The ankle block of a giant figure has an upright rear plate, 30 mm thick and 390 mm wide. The foot's drive bolts to its lower part; a floor plate and two side plates hold its upper part from the front. Between the two, the plate must pass the ankle's pitching moment, 17.5 kN m at peak, and on its own it is too weak. Add a stiffener near each side edge, on the plate's rear face.

Heights from the pitch axis: plate top 60 mm up, floor plate's underside 160 mm down, drive centre 400 mm down. The drive's machined seat is 400 mm in diameter. The shin's cheeks pass 205 mm to either side of the middle.

Four a year, for outdoor use.

Alone, the plate would see 17.5 kN m / (390 × 30² / 6) = 299 MPa, too near yield for a welded part that moves daily. Thickening it all over adds weight at the end of a leg. Two upright ribs do more for less.

Each rib is 20 mm S355, laser-cut, and deepest where the moment enters the block: 85 mm at the floor's underside. With both ribs the section there has a second moment of 11.6 × 10⁶ mm⁴, and the stress falls to about 130 MPa at the rib's outer edge. It is highest a little lower, at the upper edge of the drive's 380 mm flange, 210 mm below the axis. There the rib has tapered to 63 mm and the second moment to 6.2 × 10⁶ mm⁴, and its outer edge sees about 200 MPa. S355 of this thickness yields at 345 MPa, so that still holds.

From the floor's underside the rib tapers to 15 mm at the top, 50 mm above the axis, and to 30 mm at the bottom. It stands 175 to 195 mm from the middle, 10 mm inside the shin's cheeks. The lower end stops 285 mm below the axis. Its nearest corner is then 209 mm from the drive's centre, 9 mm outside the machined seat.

The part in build123d (millimetres):

```python
"""Ankle rib."""

import math
from collections import namedtuple
from build123d import *

GAP = 10  # between a fork's cheek and the hub that turns in it
FACING = 5
Bolts = namedtuple("Bolts", "r count m")  # a bolt circle
Drive = namedtuple("Drive", "name d spigot output_d pilot cheek gap flange body_d body seat cover case_bolts output_bolts dowel cover_bolts "
                            "motor frame motor_flange motor_spigot motor_bolts shaft stator brake encoder ratio kw motor_nm rated peak tilt kg motor_kg")
MEDIUM = Drive("Medium", 380, 300, 260, 140, 25, GAP, 45, 320, 90, 65, 21, Bolts(172, 16, 12), Bolts(100, 12, 16), (20, 18), Bolts(145, 4, 8),
               "Medium", 130, 15, 110, Bolts(72.5, 4, 8), 28, 200, 60, 45, 1120, 5, 15.8, 14000, 17500, 12000, 85, 19)
ANKLE_ROLL = -400
ANKLE_BACK = 170
ANKLE_FLOOR = -160


def outline(*nodes, plane=Plane.XZ):
    """A sketch through corners (x, z) and, anticlockwise, round circles (x, z, r); a negative r is a hollow."""
    nodes = [(*n, 0)[:3] for n in nodes]
    heads = [math.atan2(b[1] - a[1], b[0] - a[0]) - math.asin((b[2] - a[2]) / math.dist(a[:2], b[:2])) for a, b in zip(nodes, nodes[1:] + nodes[:1])]
    on = lambda n, head: (n[0] + n[2] * math.sin(head), n[1] - n[2] * math.cos(head))
    with BuildSketch(plane) as sketch:
        with BuildLine():
            for k, node in enumerate(nodes):
                if node[2]:
                    way = math.copysign(1, node[2])
                    sweep = way * (way * (heads[k] - heads[k - 1]) % math.tau)
                    ThreePointArc(on(node, heads[k - 1]), on(node, heads[k - 1] + sweep / 2), on(node, heads[k]))
                Line(on(node, heads[k]), on(nodes[(k + 1) % len(nodes)], heads[k]))
        make_face()
    return sketch.sketch


def plate(sketch, t):
    extrude(sketch, t / 2, both=True)


back = ANKLE_BACK + MEDIUM.cheek + FACING
with BuildPart() as part:  # stiffens the rear plate down to the drive's flange
    plate(outline((back, ANKLE_ROLL + 115), (back + 30, ANKLE_ROLL + 115), (back + 85, ANKLE_FLOOR), (back + 15, 50), (back, 50)), 20)

result = part.part
```
